- Datum: the wrist pin's axis; x across, y to the back of the hand, z to the fingers.
- Job: tilts a prosthetic hand 30° each way, locks every 15°, and carries the hand's frame and cord drum.
- Pin: 4 mm, between lugs with inner faces at x ±10.7.
- Lock plate: 1.52 mm thick, centred on z −8, with a 15.6 mm window for the rocker; its edge reaches in from the palm side to y −11.9 and withdraws 2.7 mm.
- Lug shoulders stop a flat underside at z 5.
- Drum: 13.2 mm, axis x −3, y 6, z 9.8 to 16.8; 4 × 9 × 4 bearing below it, free to slide.
- Bearing carrier on z 17.8: 14 mm pilot, three M2 on a 27 mm circle, at 40°, 140° and 300° from x.
- Frame on z 8: legs 23.6 mm apart, evenly about the drum's axis; M3 from below at x ±18.5, y 0 and 8.5; 2 mm dowel at x 12.5, y 0.
- Leader: the drum's 1 mm cord. It leaves at z 13.3, toward −x and 19° to the palm, for an idler on the frame at x −17, y −4.6, z 17.8; a post on the rocker keeps it in the idler's groove when slack.
- Wires pass behind the pin's middle.
- Locked load: 13 N m. Quantity: 100 a year.

The locked load decides the material. The plate bears about 12.9 mm from the pin, so 13 N m puts 1,000 N on one slot. Over a sector 15 mm wide and 2 mm of engagement that is 34 MPa, which anodised 7075 takes. The piece is milled.

Five slots, 1.65 mm wide, are cut in a sector of 16 mm radius. Their ends are round, so both corners of the plate touch the curve when it is home and the play goes. About 1.8 mm of metal stays between slots.

The hub is 21.2 mm wide, 0.1 mm clear of each lug, with a bush at each end. An 8 mm gap between them lets the wires through. A 3 mm deck carries the frame's screws.

The drum's tower grows from the same block, so no joint lies between its bearing and the frame's seat. Its bore clears the drum by 0.4 mm, the bearing seat is 0.25 mm deeper than the bearing, and flats 23.54 mm apart locate the frame's legs.

The model, in build123d:

```python
"""Wrist rocker. The origin lies 40 mm below the wrist pin's axis: z here is the brief's z plus 40."""

import math
from collections import namedtuple
from build123d import *

Bore = namedtuple("Bore", "at along d depth kind blind", defaults=("drill", False))
X, Y, Z = Vector(1, 0, 0), Vector(0, 1, 0), Vector(0, 0, 1)
UP = (Align.CENTER, Align.CENTER, Align.MIN)
PITCH = {2: 0.4, 2.5: 0.45, 3: 0.5, 4: 0.7}
CLEARANCE = {2: 2.2, 2.5: 2.7, 3: 3.2}
SINK, TAP_RUN_OUT = 2.24, 2  # ISO 10642 head in screw diameters; pitches drilled past a blind thread
SLIP = 0.02
RUN = 0.03
LEAD_IN = 0.3
CORNER = 1.25


def polar(radius, degrees, about=(0, 0)):
    return about[0] + radius * math.cos(math.radians(degrees)), about[1] + radius * math.sin(math.radians(degrees))


def turned(point, degrees, about=(0, 0)):
    return polar(math.hypot(*point), math.degrees(math.atan2(point[1], point[0])) + degrees, about)


WRIST_Z = 40
WRIST_RANGE = 30
WRIST_LOCKS = 5
BASE_R = 21.5
LUG_X = (10.7, 14)
LOCK_T = 1.52
LOCK_Z = 32
LOCK_EDGE = -11.9
SECTOR_HALF, SECTOR_TOP_Y, SECTOR_R, SECTOR_SPAN, LOCK_SLOT, HUB_R = 7.5, -10, 16, (168, 254), 1.65, 4.5
HUB_GAP, HUB_GAP_FRONT, SECTOR_HOLE, SECTOR_HOLE_AT = 8, -4.8, 5.5, (-9, 38.5)
DECK_Z, DECK_HALF, DECK_Y = (45, 48), 22.5, (-7, 7)
LEG_SCREW_X = 18.5
LEG_SCREW_Y = (0, 8.5)
LEG_DOWEL_X = 12.5
DRIVE = (-3, 6)
STACK_D, STACK_BORE, STACK_CIRCLE, STACK_EAR, STACK_ANGLES = 24.2, 14, 27, 5.4, (40, 140, 300)  # clear of the frame's legs and the leader
STACK_SCREWS = [polar(STACK_CIRCLE / 2, a) for a in STACK_ANGLES]
BEARING_D = 9
BEARING_WIDTH = 4
BEARING_LIP = 7.8
BEARING_FLOAT = 0.25
DRUM_Z = (49.8, 56.8)
DRUM_R = 5.5
TOWER_TOP = 57.8
CORD_HEADING, FIRST_IDLER_REACH = 19, 16.7
MOTOR_BAY = 11.8
SHEAVE_R = 4.5
WRIST_BUSH = (4, 5.5, 4)
GUARD_POST_D = 3
GUARD_POST_AT = (-4.6, -0.3, -4.4)


def outline(points, plane=Plane.XY, radius=0):
    with BuildSketch(plane) as sketch:
        with BuildLine():
            Polyline(*points, close=True)
        make_face()
        if radius:
            fillet(sketch.vertices(), radius)
    return sketch.sketch


def span(u, v):
    return [(u[0], v[0]), (u[1], v[0]), (u[1], v[1]), (u[0], v[1])]


def both(half, about=0):
    return about - half, about + half


def prism(points, axis, ends, mode=Mode.ADD, radius=0):
    """Extrudes an outline between two places on an axis: points are (y, z) along X, (x, z) along Y, (x, y) along Z."""
    plane = Plane.YZ.offset(ends[0]) if axis == X else Plane.XZ.offset(-ends[0]) if axis == Y else Plane.XY.offset(ends[0])
    return extrude(outline(points, plane, radius), ends[1] - ends[0], dir=axis, mode=mode)


def post(at, along, d, length, mode=Mode.ADD):
    with Locations(Plane(at, z_dir=along)):
        Cylinder(d / 2, length, align=UP, mode=mode)


def bore(holes):
    for at, along, d, depth, kind, blind in holes:
        post(at, along, CLEARANCE[d] if kind == "sink" else d, depth, Mode.SUBTRACT)
        if kind == "tap" and blind:
            post(at, along, d - PITCH[d], depth + TAP_RUN_OUT * PITCH[d], Mode.SUBTRACT)
        if kind in ("sink", "ream", "seat", "pin"):
            flare = (SINK - 1) * d / 2 if kind == "sink" else LEAD_IN
            with Locations(Plane(at, z_dir=along)):
                Cone(d / 2 + flare, d / 2 - 0.1, flare + 0.1, align=UP, mode=Mode.SUBTRACT)


STACK = Pos(*DRIVE)
CORD_START = STACK * Rot(Z=CORD_HEADING) * Pos(0, -DRUM_R, sum(DRUM_Z) / 2)
FIRST_IDLER = CORD_START * Pos(-FIRST_IDLER_REACH, 0, SHEAVE_R)
HUB_HALF = LUG_X[0] - 0.1
DOWEL_SEAT = Bore((LEG_DOWEL_X, 0, DECK_Z[1]), -Z, 2, DECK_Z[1] - DECK_Z[0], "ream")
LEG_SCREWS = [(x, y) for x in both(LEG_SCREW_X) for y in LEG_SCREW_Y]
ROCKER_HOLES = [DOWEL_SEAT, *(Bore((x, y, DECK_Z[0]), Z, 3, DECK_Z[1] - DECK_Z[0], "sink") for x, y in LEG_SCREWS),
                *(Bore((DRIVE[0] + x, DRIVE[1] + y, TOWER_TOP), -Z, 2, 4.2, "tap", True) for x, y in STACK_SCREWS),
                Bore((*DRIVE, DRUM_Z[0]), -Z, BEARING_D + SLIP / 2, BEARING_WIDTH + BEARING_FLOAT, "seat", True),
                Bore((SECTOR_HALF, *SECTOR_HOLE_AT), -X, SECTOR_HOLE, 2 * SECTOR_HALF),
                Bore((HUB_HALF, 0, WRIST_Z), -X, WRIST_BUSH[1], 2 * HUB_HALF, "ream")]


def stack_plan(play=0.1):
    """The tower from above: round, with flats for the frame's legs and an ear for each screw."""
    with BuildSketch() as plan:
        Circle(STACK_D / 2)
        Rectangle(2 * (MOTOR_BAY - play), STACK_CIRCLE, mode=Mode.INTERSECT)
        for angle in STACK_ANGLES:
            SlotCenterPoint(polar(STACK_CIRCLE / 4, angle), polar(STACK_CIRCLE / 2, angle), STACK_EAR)
        fillet(plan.vertices().filter_by(lambda v: abs(math.hypot(v.X, v.Y) - STACK_D / 2) < 0.01 and abs(v.X) < MOTOR_BAY - 0.2), CORNER)
    return plan.sketch


def leg_heels(width, ends):
    """Each leg's foot, drawn out backward to its second screw."""
    with BuildSketch(Plane.XY.offset(ends[0])) as heels:
        with Locations(*[(x, sum(LEG_SCREW_Y) / 2) for x in both(LEG_SCREW_X)]):
            SlotCenterToCenter(LEG_SCREW_Y[1] - LEG_SCREW_Y[0], width, rotation=90)
    extrude(heels.sketch, ends[1] - ends[0])


axis, slot_end = (0, WRIST_Z), LOCK_EDGE - math.sqrt(LOCK_SLOT ** 2 - LOCK_T ** 2) / 2
guard = (FIRST_IDLER * Pos(*GUARD_POST_AT)).position
with BuildPart() as rocker:
    with BuildSketch(Plane.YZ):
        with BuildLine():
            arc = CenterArc(axis, SECTOR_R, SECTOR_SPAN[0], SECTOR_SPAN[1] - SECTOR_SPAN[0])
            Polyline(arc @ 1, (0, WRIST_Z - HUB_R), (0, DECK_Z[1]), (SECTOR_TOP_Y, DECK_Z[1]), arc @ 0)
        make_face()
        with Locations(*[Pos(axis) * Rot(Z=WRIST_RANGE * (2 * k / (WRIST_LOCKS - 1) - 1)) * Pos(slot_end - 3, LOCK_Z - WRIST_Z) for k in range(WRIST_LOCKS)]):
            SlotCenterToCenter(6, LOCK_SLOT, mode=Mode.SUBTRACT)
    extrude(amount=SECTOR_HALF, both=True)
    with BuildSketch(Plane.YZ):
        with Locations(axis):
            Circle(HUB_R)
            Rectangle(2 * HUB_R, DECK_Z[0] - WRIST_Z, align=(Align.CENTER, Align.MIN))
    extrude(amount=HUB_HALF, both=True)
    prism(span(both(HUB_GAP / 2), (HUB_GAP_FRONT, BASE_R)), Z, (0, DECK_Z[0]), Mode.SUBTRACT, 2)
    prism(span(both(DECK_HALF), DECK_Y), Z, DECK_Z, radius=2)
    leg_heels(2 * (DECK_HALF - LEG_SCREW_X), DECK_Z)
    with BuildSketch(Plane.XY.offset(DECK_Z[0])):  # a web from the left heel to the tower's ear
        heel, ear = Vector(LEG_SCREWS[1]), Vector(DRIVE) + Vector(STACK_SCREWS[1])
        SlotCenterPoint((heel + ear) / 2, ear, STACK_EAR)
    extrude(amount=DECK_Z[1] - DECK_Z[0])
    extrude(Pos(*DRIVE, DECK_Z[0]) * stack_plan(RUN), TOWER_TOP - DECK_Z[0], dir=Z)  # its flats locate the frame
    for d, floor in ((STACK_BORE, DRUM_Z[0]), (BEARING_LIP, DECK_Z[0])):
        post((*DRIVE, floor), Z, d, TOWER_TOP, Mode.SUBTRACT)
    prism([turned(p, CORD_HEADING, DRIVE) for p in span((-STACK_D, -1), (-STACK_D, -1))], Z, (DRUM_Z[0], TOWER_TOP), Mode.SUBTRACT)  # the leader's way out
    post(guard, -Z, GUARD_POST_D, guard.Z - DECK_Z[0])
    bore(ROCKER_HOLES)

result = rocker.part
```
